A rubber fist has to be screwed to the open end of a robot's forearm. Please design what closes the tube and takes the screw.

The forearm is an aluminium tube, 44 mm inside and 48 mm outside, cut square. The fist has a flat face, 48 mm across, that lies against your part. One M6 screw on the axis holds it, backed by adhesive, with a steel sleeve of 8 mm under its head, and 10 mm of the screw reaches past the fist's face.

The fist carries 2 kg about 31 mm beyond that face. Allow for five times its weight when the arm swings, so roughly 100 N in any direction. Fists wear and are replaced, so the thread is used again and again. Two per robot, outdoors.

A stepped round plug covers it, turned from 6061, tapped and anodised.

Its body is 43.94 mm, which leaves 0.03 mm a side for adhesive in the tube. With 9.5 mm of full diameter the bond covers about 1,300 mm², so 100 N of pull is under 0.1 MPa. That needs no cross screws, which would weaken the tube's end.

A 2 mm flange, 48 mm across, stops the plug on the tube's end, runs flush with the outside and gives the fist its whole seat.

The plug is 12 mm long in all, with the M6 thread right through. The screw's 10 mm are then all in thread, with 2 mm to spare, which suits a joint that is undone often. A small chamfer leads it into the tube.

The model, in CadQuery:

```python
"""Wrist plug."""

import cadquery as cq

GLUE_GAP = 0.06
FOREARM_D = 48
FOREARM_BORE = 44

seat = FOREARM_BORE - GLUE_GAP
plug = (
    cq.Workplane("XY")
    .circle(FOREARM_D / 2)
    .extrude(-2)
    .faces("<Z")
    .workplane()
    .circle(seat / 2)
    .extrude(10)
    .faces("<Z")
    .chamfer(0.5)
    .cut(cq.Workplane("XY").circle(3).extrude(-12))
)

result = plug
```
